The lift-out deck plate at each end of our cart is 12 mm steel and far too thin to stand on its own between the beams that carry it. It needs stiffeners underneath.

The carrying beams are 540 apart, face to face. Along each of them, 10 clear of its face, lies another stiffener 20 wide, and the crosswise ones must fit between those two. They are spaced 190 apart. The same piece should also serve as the lengthwise one. There is 90 of free height under the plate.

A foot 200 square with 5 t may stand anywhere, including right over one stiffener. The plate is lifted out by hand tackle for service. 320 a year.

Taking 10 and 20 off each side of the 540 leaves 480, and that is the length. I assume that one rib takes the whole foot, as its neighbours at 190 lie outside a 200 wide foot: 49 kN × (540/4 − 200/8) mm = 5.4 kNm.

A bar on edge, welded to the plate, makes a T with it. With 20 × 60 of S355 and 190 mm of the plate, the modulus is about 26 cm³ and the stress about 206 MPa. At 50 high it would pass 270. 60 also stays well inside the 90 of free height.

The bars are sawn from flat stock with square ends and no holes. As one length serves crosswise and lengthwise, a single saw setting makes all of them.

The model, in build123d:

```python
"""End rib."""

import math
from build123d import *

END_BEAM, END_BEAM_Y = (100, 200, 10), 320
SHORT_BEAM_L = 2 * END_BEAM_Y - END_BEAM[0]
DECK_RIB = (20, 50)
RIB_GAP = 10
END_RIB_H = 60


def drill(*sets):
    """Cuts sets of holes into the piece that is being built; a blind thread has three pitches of core hole under it."""
    for holes in sets:
        r = holes.d / 2
        wall = [(holes.sink / 2, 0), (r, holes.sink / 2 - r)] if holes.sink else [(r, 0)]
        wall.append((r, holes.depth))
        tip = holes.depth
        if holes.blind:
            core, deep = r - holes.pitch / 2, holes.depth + 3 * holes.pitch
            wall += [(core, holes.depth), (core, deep)] * bool(holes.tap)
            tip = deep + core / math.tan(math.radians(59))
        tool = Solid.revolve(Face(Wire.make_polygon([(0, 0, 0), *[(a, 0, b) for a, b in wall], (0, 0, tip)])), 360, Axis.Z)
        with Locations(*[Location(Plane(point, z_dir=holes.along)) for point in holes.points]):
            add(tool, mode=Mode.SUBTRACT)


END_RIB_L = SHORT_BEAM_L - 2 * (RIB_GAP + DECK_RIB[0])
length = END_RIB_L
width = DECK_RIB[0]
height = END_RIB_H
slant = 0
holes = ()

lean = height / 2 * math.tan(math.radians(slant))
with BuildPart() as bar:
    with BuildSketch(Plane.XZ):
        Polygon((-length / 2 - lean, -height / 2), (length / 2 - lean, -height / 2), (length / 2 + lean, height / 2), (lean - length / 2, height / 2), align=None)
    extrude(amount=width / 2, both=True)
    drill(*holes)

result = bar.part
```
